In a two-part resin valve, two drives stand side by side, 35.5 mm apart. Each needs a collar that joins gearmotor and motor casing to the bearing housing below. Heights count from the housing's top face.
- Housing: 31.5 mm square with corners rounded to 41 across. Its bore is 25.5, 8.8 deep. M3 x 4 set screws enter front and back at -5.5, and must end below the 31.5 flats.
- Gearmotor: 22 across, its face at 20, with a 13.96 pilot 1.5 high and three M2 threads, 4.5 deep, on an 18 circle.
- A coupling 13 across turns on the axis from -9 to 11.
- Casing tube: 28.5 outside, tapped M26 x 1 for 8 mm; it slips down over the motor.
- Torque reaction is 0.7 Nm at most, both ways.
- The drive must lift off by the two set screws alone.
- 800 a year, carried by a robot.

One turned piece of aluminium 6061-T6 can centre the motor, hold the tube and plug into the housing; in steel it would weigh nearly three times as much.

A 25.46 spigot, 8.5 long, drops into the housing. At -5.5 it has two seats, 3.2 across, with floors 11.4 from the axis. Screws of 4 mm then end at 15.4, inside the flats at 15.75. In the seats they take the torque at about 12 mm radius, 29 N each.

Above, the body is milled to 31.5 square, which leaves 4 mm to its neighbour, and tapers to 31 at 13.5. There the tube seats, on a 6.5 mm stud threaded M26 x 1.

The gearmotor stands on the stud's top. A 3 mm web with a 14 mm pilot bore carries it, and M2 x 6 screws from below reach 3 mm into it through 4.2 counterbores. None lies behind a set screw's seat, where only 0.3 of wall would remain. The 15 mm bore gives the coupling 1 mm all round.

The part in CadQuery (millimetres):

```python
"""Twin collar."""

import cadquery as cq

M2 = 2
M26_FINE, M26_FINE_PITCH = 26, 1
CLEARANCE = {2: 2.2, 2.5: 2.7, 3: 3.4, 4: 4.5}
HEAD_ROOM = {2: 4.2, 3: 6, 4: 7.6}  # a counterbore leaves the head more play than the hole leaves the shank
SLIP = 0.04
LEAD_IN, EDGE = 0.4, 0.2
TUBE_STUD = 6.5
TUBE_RELIEF = 1.5
GEARHEAD_PILOT, GEARHEAD_CIRCLE, GEARHEAD_SCREWS = 14, 18, 3
SPIGOT_D, SPIGOT_L, SPIGOT_BORE, WEB_T = 25.5, 8.5, 15, 3
TWIN_GEARHEAD_TURN = 180
SEAT_Z = -5.5
SEAT_R = 11.4
SEAT_D = 3.2
TWIN_FLATS = 31.5
TWIN_CORNER_D = 41
TWIN_COLLAR_L = 13.5
TWIN_CONE_L = 8
TWIN_CONE_D = 31
TWIN_WEB_Z = TWIN_COLLAR_L + TUBE_STUD

spigot_r = (SPIGOT_D - SLIP) / 2
corner_r = TWIN_CORNER_D / 2
thread_r = M26_FINE / 2
relief_r = (M26_FINE - 1.5 * M26_FINE_PITCH) / 2
pilot_r = GEARHEAD_PILOT / 2
bore_r = SPIGOT_BORE / 2

TWIN_COLLAR_SECTION = [
    (spigot_r - LEAD_IN, -SPIGOT_L),
    (spigot_r, -SPIGOT_L + LEAD_IN),
    (spigot_r, 0),
    (corner_r - EDGE, 0),
    (corner_r, EDGE),
    (corner_r, TWIN_COLLAR_L - TWIN_CONE_L),
    (TWIN_CONE_D / 2, TWIN_COLLAR_L),
    (relief_r, TWIN_COLLAR_L),
    (relief_r, TWIN_COLLAR_L + TUBE_RELIEF),
    (thread_r, TWIN_COLLAR_L + TUBE_RELIEF),
    (thread_r, TWIN_WEB_Z - 0.6),
    (thread_r - 0.6, TWIN_WEB_Z),
    (pilot_r + 0.3, TWIN_WEB_Z),
    (pilot_r, TWIN_WEB_Z - 0.3),
    (pilot_r, TWIN_WEB_Z - WEB_T),
    (bore_r, TWIN_WEB_Z - WEB_T),
    (bore_r, -SPIGOT_L + 0.3),
    (bore_r + 0.3, -SPIGOT_L),
]

piece = cq.Workplane("XZ").polyline(TWIN_COLLAR_SECTION).close().revolve(360, (0, 0, 0), (0, 1, 0))

# Four flats around the collar
waste = cq.Workplane("XY").circle(2 * TWIN_FLATS).rect(TWIN_FLATS, TWIN_FLATS).extrude(TWIN_COLLAR_L)
piece = piece.cut(waste)

# Gearhead screws, counterbored from the spigot's end up to the web
piece = (
    piece.faces("<Z")
    .workplane(origin=(0, 0, 0))
    .polarArray(GEARHEAD_CIRCLE / 2, TWIN_GEARHEAD_TURN, 360, GEARHEAD_SCREWS)
    .cboreHole(CLEARANCE[M2], HEAD_ROOM[M2], SPIGOT_L + TWIN_WEB_Z - WEB_T)
)

# Flat-bottomed seats at the front and back of the spigot
seat = (
    cq.Workplane("XZ", origin=(0, -SEAT_R, SEAT_Z))
    .circle(SEAT_D / 2)
    .extrude(SPIGOT_D / 2 - SEAT_R)
)
piece = piece.cut(seat).cut(seat.mirror("XZ"))

result = piece
```
